Two positioning antennas have to stand clear of the metal frame in the drone's nose. Design the post for one; both are the same.

Heights are from the frame's flat top. The frame offers two M3 threads 20 mm apart, centred under the antenna. The antenna has a round plug, 30.7 mm at its tip and 31.1 mm at its shoulder, 10 mm long. The shoulder is 36 mm across and must sit at 26 mm. An M3 thread in the plug's side, at 20.5 mm and in line with the frame's threads, locks it. The cable leaves above the shoulder.

The antenna weighs 25 g and sits under a cover, so only vibration loads the post. 2,000 a year.

The antenna plugs in from above and the screws go down into the frame, so the natural shape is a cup: fix the cup first, then close it with the antenna.

I mould it in PC-ABS, which is tough enough for 25 g and doesn't disturb reception. The cup is 26 mm high, so its rim carries the antenna's shoulder at the right height, and 36 mm across at the top to match it. The bore widens toward the mouth to 31.2 mm, which follows the plug's taper and frees the mould's core.

Floor and wall are both about 2.5 mm, so the piece cools evenly. Two 3.4 mm holes in the floor take the frame screws, whose heads lie inside. One hole in the side, at 20.5 mm, takes the locking screw.

CAD program (OpenSCAD, mm):

```openscad
// Antenna post.

$fn = 96;
eps = 0.01;

ANTENNA_SCREWS = [[0, 10], [0, -10]];
ANTENNA_LOCK = [0, 17.92, 20.5];

screw_d = 3.4;
lock_d = 3.4;
lock_depth = 4;

module holes(d, points, z0, z1) {
    for (p = points)
        translate([p[0], p[1], z0 - eps])
            cylinder(d = d, h = z1 - z0 + 2 * eps);
}

// The bore runs down its frame's z.
module bore(d, depth) {
    translate([0, 0, -depth])
        cylinder(d = d, h = depth + 0.5);
}

module antenna_post_moulding() {
    difference() {
        // Points are (radius, z).
        rotate_extrude()
            polygon([[0, 0], [17.5, 0], [18, 26], [15.6, 26], [15.2, 2.5], [0, 2.5]]);
        holes(screw_d, ANTENNA_SCREWS, 0, 3);
    }
}

difference() {
    antenna_post_moulding();
    translate(ANTENNA_LOCK)
        rotate([-90, 0, 0])
            bore(lock_d, lock_depth);
}
```
